Sizes in mm from the jar's axis at the mid-height of the lid's groove; x to the rear, y sideways, z up.

- Purpose: holds a glass lid, gives the clamp something to pull on in front, and hinges the lid behind.
- Lid groove: root diameter 52.8, root radius 1, lips 57.6 across. The lower flank bears.
- Clamp: a 1.6 crossbar, straight for 12, comes to rest at x −32.8, z 1.3 and pulls down with 40 N, about 80 N in passing. It must not slide off, but must lift off over the front.
- Hinge: two fixed 1.8 bars along y at x 40.8, z −16.4, free from 8.7 to 12.7 either side of the middle. They hold the rear down with 30 N together. Their inner ends are free, turn to the rear and stop at x 43.8.
- The lid folds back at least 120 degrees, clear of a tie whose rear face is at x 33, z −16. Pinching must free it.
- Washed at 70 °C. Quantity: 500,000 yearly.

The band has to snap into a groove in glass and flex under the clamp, so it is one length of 1.8 mm stainless 301 spring wire, formed from coil and tumbled.

On the lid, the ring's inside diameter is 52.8 mm, the same as the groove's root. It is open at the rear, so it springs over the lid's edge.

At the front the wire runs out as a narrow U. Shut, it dips 10 degrees, then rises 22 degrees to its tip, with an 8 mm radius between. The crossbar settles in that notch, and the rising tip keeps it there.

At the rear, legs that sit 22 mm apart slant down to the hinge bars and turn up again as slots. A slot is 2.8 mm wide at the bottom and narrows upward, so the bar can travel only 4.3 mm and the open lid stays clear of the tie. The slot's end is left 0.2 mm open, too narrow for the bar, so no joint is needed.

The program draws the band as it is formed, free of load. Formed to the shape it has when shut, it would give none of the 40 N in front or the 30 N behind, and would lie in the groove without gripping. So its bends are set further: the catch 9 degrees higher at its root, so that it starts nearly level, the rear legs 6 degrees higher at theirs, and each half of the ring 5 degrees further closed. The free ring is thus 47.8 mm wide inside, 5 mm less than on the lid.

The part in CadQuery (millimetres):

```python
"""Lid band, drawn as it is formed, free of load; the lid, clamp and hinge spring it to its shape when shut."""

from math import cos, radians, sin, sqrt, tan
import cadquery as cq
from cadquery import Edge, Vector

BAND_WIRE = 1.8
BAND_BEND_R = 2.2
LEG_R = 3.0
EASY_R = 4.0
PLAY = 0.02  # where a loaded wire bears
SIT = 2
CATCH_SET_R = 5.0
REAR_SET_R = 5.0
# The other sizes are those of the band when shut; it is formed further by these sets, in degrees
CATCH_SET, SLOT_SET, LID_RING_SET = -9, 6, 5
RIM_Z = 104.0
NECK_BAND_Z = 93.5
GASKET_T = 2.5
SQUEEZE = 0.45  # 18% at the ridge, under the clamp's 70 N
LID_Z = RIM_Z + GASKET_T - SQUEEZE
LID_BAND_R, LID_BAND_H = 27.3, 3.5
LID_BAND_Z = LID_Z + LID_BAND_H
HOOK_ROOT_X = 29.8
HOOK_LEG = 11.0
SLOT_ROOT_X, SLOT_Y, SLOT_RISE = 27.3, 11.0, 0.4
SLOT_SLANT, TAIL_SLANT, SLOT_TAIL = 18, 3, 9.8
SLOT_R = 2.3
CATCH_ROOT_X, CATCH_LEG, CATCH_DIP, CATCH_Y = -29.7, 4.0, 10, 5.2
CATCH_TIP, CATCH_RISE, CATCH_TIP_Y, NOTCH_R = 7.5, 22, 4.2, 8.0


def way(angle):
    """Unit vector in the side view, counted from +x toward +z."""
    return Vector(cos(radians(angle)), 0, sin(radians(angle)))


def at_y(point, y):
    return Vector(point.x, y, point.z)


KNEE = Vector(CATCH_ROOT_X, CATCH_Y, 0) + way(180 + CATCH_DIP + CATCH_SET) * CATCH_LEG
NECK, LID_RING = Vector(0, 0, NECK_BAND_Z), Vector(0, 0, LID_BAND_Z)
HINGE = NECK + Vector(HOOK_ROOT_X, 0, 0) + way(-SIT) * HOOK_LEG
SLOT_ROOT = Vector(SLOT_ROOT_X, SLOT_Y, 0)


def lifted(point):
    """Point of the hinge loop, turned up by its set about the rear leg's root."""
    reach = point - SLOT_ROOT
    return SLOT_ROOT + way(SLOT_SET) * reach.x + way(90 + SLOT_SET) * reach.z


def bent_line(points, radii):
    """Edges of a polyline with a bend radius at each inner point."""
    edges, start = [], points[0]
    for before, corner, after, radius in zip(points, points[1:], points[2:], radii):
        back, ahead = (before - corner).normalized(), (after - corner).normalized()
        setback = radius / tan(back.getAngle(ahead) / 2)
        bend_start, bend_end = corner + back * setback, corner + ahead * setback
        edges += [Edge.makeLine(start, bend_start),
                  Edge.makeTangentArc(bend_start, back * -1, bend_end)]
        start = bend_end
    return [*edges, Edge.makeLine(start, points[-1])]


def half_ring(radius, front_y, rear_y):
    """One side of a band, eased into its rear leg; gives its edges and the points where the front and rear legs start."""
    centres = [Vector(side * sqrt((radius + LEG_R) ** 2 - (y + LEG_R) ** 2), y + LEG_R, 0)
               for side, y in ((-1, front_y), (1, rear_y))]
    on_ring = [centre.normalized() * radius for centre in centres]
    on_leg = [centre - Vector(0, LEG_R, 0) for centre in centres]
    ring = Edge.makeThreePointArc(on_ring[0], Vector(0, radius, 0), on_ring[1])
    edges = [
        ring,
        Edge.makeTangentArc(on_ring[1], ring.tangentAt(1), on_leg[1]),
    ]
    return edges, on_leg


def lid_band_path():
    """Notched catch, half ring and slotted hinge loop, on one side."""
    tip = KNEE + way(180 - CATCH_RISE + CATCH_SET) * CATCH_TIP
    slot = at_y(HINGE - LID_RING, SLOT_Y) + way(90) * (SLOT_R - BAND_WIRE - PLAY)
    heel, sole, toe = (slot + way(angle) * SLOT_R for angle in (SLOT_SLANT, -90, 180 + TAIL_SLANT))
    top = heel + way(90 + SLOT_SLANT) * ((SLOT_RISE - heel.z) / cos(radians(SLOT_SLANT)))
    end = toe + way(90 + TAIL_SLANT) * SLOT_TAIL
    top, heel, sole, toe, end = [lifted(point) for point in (top, heel, sole, toe, end)]
    ring, (front, rear) = half_ring(LID_BAND_R, CATCH_Y, SLOT_Y)
    catch = bent_line(
        [at_y(tip, 0), at_y(tip, CATCH_TIP_Y), KNEE, Vector(CATCH_ROOT_X, CATCH_Y, 0), front],
        [BAND_BEND_R, NOTCH_R, CATCH_SET_R],
    )
    loop = bent_line([rear, SLOT_ROOT, top, heel], [REAR_SET_R, EASY_R])
    loop += [
        Edge.makeTangentArc(heel, way(SLOT_SLANT - 90 + SLOT_SET), sole),
        Edge.makeTangentArc(sole, way(180 + SLOT_SET), toe),
        Edge.makeLine(toe, end),
    ]
    # The half ring closes about the centre of the bend that joins it to the catch, so it stays tangent there
    hub = front + Vector(0, LEG_R, 0)
    closed = [edge.rotate(hub, hub + Vector(0, 0, 1), -LID_RING_SET) for edge in [*ring, *loop]]
    ease = Edge.makeTangentArc(front, Vector(1, 0, 0), closed[0].startPoint())
    return cq.Wire.assembleEdges([*catch, ease, *closed]), at_y(tip, 0)


path, start = lid_band_path()

result = (
    cq.Workplane("XZ", origin=start.toTuple())
    .circle(BAND_WIRE / 2)
    .sweep(path)
    .mirror("XZ", union=True)
)
```
